Under a robot's disinfectant tank, one fitting must receive the outlet and pass liquid to a valve, a level sensor and a hand drain. The tank must lift out without tools at this joint. 500 a year.

Datum: outlet axis and the underside of a 3 mm shelf, in mm; angles from the x axis.
- Tank outlet: 29.6 diameter, reaching 10 below the shelf, with an O-ring 26 × 2 in its own groove.
- Shelf: 32 hole, and 4.5 holes at x ±20.
- Valve: its flat flange lies 30 below the shelf. It has an O-ring of 14 outside, and M4 screws 40 apart on a line at 125 degrees.
- Sensor at 180 degrees and drain at 30 degrees, both 21 below: M10 × 1 studs, 9 long, with 15 mm sealing collars.
- Pressure: 5 kPa. Chlorine disinfectant, always wet.
- Room: 60 diameter.

Chlorine rules out bare aluminium. PVC resists it, machines cleanly and is strong enough for 5 kPa. At this number a turned piece needs no mould.

The body is 50 mm in diameter and 30 mm long. A 30 mm seat, 12 mm deep, takes the tank's outlet and leaves 2 mm under it, so the tank never rests on this joint. The seat's mouth opens to 31.6 mm to lead the O-ring in.

An 8 mm bore goes on down to the valve. The lower face is turned flat, because the valve's O-ring seals on it. Both ends have two blind M4 threads, so no screw hole meets the liquid.

The two side ports run into the bore. A round surface can't seal a flat collar, so flats are milled 23.5 mm from the axis. On this diameter they are 17 mm wide, enough for the 15 mm collars. The ports lie 4 mm below the seat.

The part in CadQuery (millimetres):

```python
"""Feed socket."""

from math import cos, radians, sin, tan
import cadquery as cq

PORT_SEAT_D = 30
FEED_D, FEED_L, FEED_SEAT_L, FEED_PITCH, FEED_BORE = 50, 30, 12, 40, 8
VALVE_TURN = 125
TAP_M, TAP_THREAD_L, TAP_Z, TAP_R, TAP_FLAT_L, TAP_TURNS = 10, 11, -21, 23.5, 17.5, (180, 30)  # M10 x 1 side ports of the feed socket: level sensor, hand drain
TUBE_BORE = 6
PITCH = {3: 0.5, 4: 0.7, 5: 0.8, 6: 1, 8: 1.25, 10: 1.5}  # ISO metric coarse
THREAD_L = {4: 8, 5: 12, 6: 14}  # depth of blind threads
SIDES = (1, -1)  # signs for the two screws of a pair


def sind(a):
    return sin(radians(a))


def cosd(a):
    return cos(radians(a))


def tand(a):
    return tan(radians(a))


def turned(section):
    return cq.Workplane("XZ").polyline(section).close().revolve(360, (0, 0), (0, 1))


def drilled(d, depth, thread=0, thread_depth=0):
    """A blind hole from z = 0 down, with the drill's point; a thread is drawn at its major diameter."""
    mouth = [(thread / 2, 0), (thread / 2, -thread_depth), (d / 2, -thread_depth)] if thread else [(d / 2, 0)]
    return turned([(0, 0), *mouth, (d / 2, -depth), (0, -depth - d / 2 / tand(59))])


def tapped(m):
    return drilled(m - PITCH[m], THREAD_L[m] + 3 * PITCH[m], m, THREAD_L[m])


FEED_SEAT = [(PORT_SEAT_D / 2 + 0.8, 0), (PORT_SEAT_D / 2, -2), (PORT_SEAT_D / 2, -FEED_SEAT_L)]
VALVE_SCREWS = [(s * FEED_PITCH / 2 * cosd(VALVE_TURN), s * FEED_PITCH / 2 * sind(VALVE_TURN)) for s in SIDES]

socket = turned([*FEED_SEAT, (FEED_BORE / 2, -FEED_SEAT_L), (FEED_BORE / 2, -FEED_L), (FEED_D / 2, -FEED_L), (FEED_D / 2, 0)])

for s in SIDES:
    socket = socket.cut(tapped(4).translate((s * FEED_PITCH / 2, 0, 0)))
for x, y in VALVE_SCREWS:
    socket = socket.cut(tapped(4).rotate((0, 0, 0), (1, 0, 0), 180).translate((x, y, -FEED_L)))

tap = drilled(TAP_M - 1, TAP_THREAD_L + 3, TAP_M, TAP_THREAD_L)
tube = drilled(TUBE_BORE, TAP_R - 2)
flat = (
    cq.Workplane("XY")
    .box(4, FEED_D / 2, TAP_FLAT_L, centered=(True, True, False))
    .translate((TAP_R + 2, 0, -FEED_L))
)  # flats for the seals

for a in TAP_TURNS:
    for hole in (tap, tube):
        port = hole.rotate((0, 0, 0), (0, 1, 0), 90).translate((TAP_R, 0, TAP_Z))
        socket = socket.cut(port.rotate((0, 0, 0), (0, 0, 1), a))
    socket = socket.cut(flat.rotate((0, 0, 0), (0, 0, 1), a))

result = socket
```
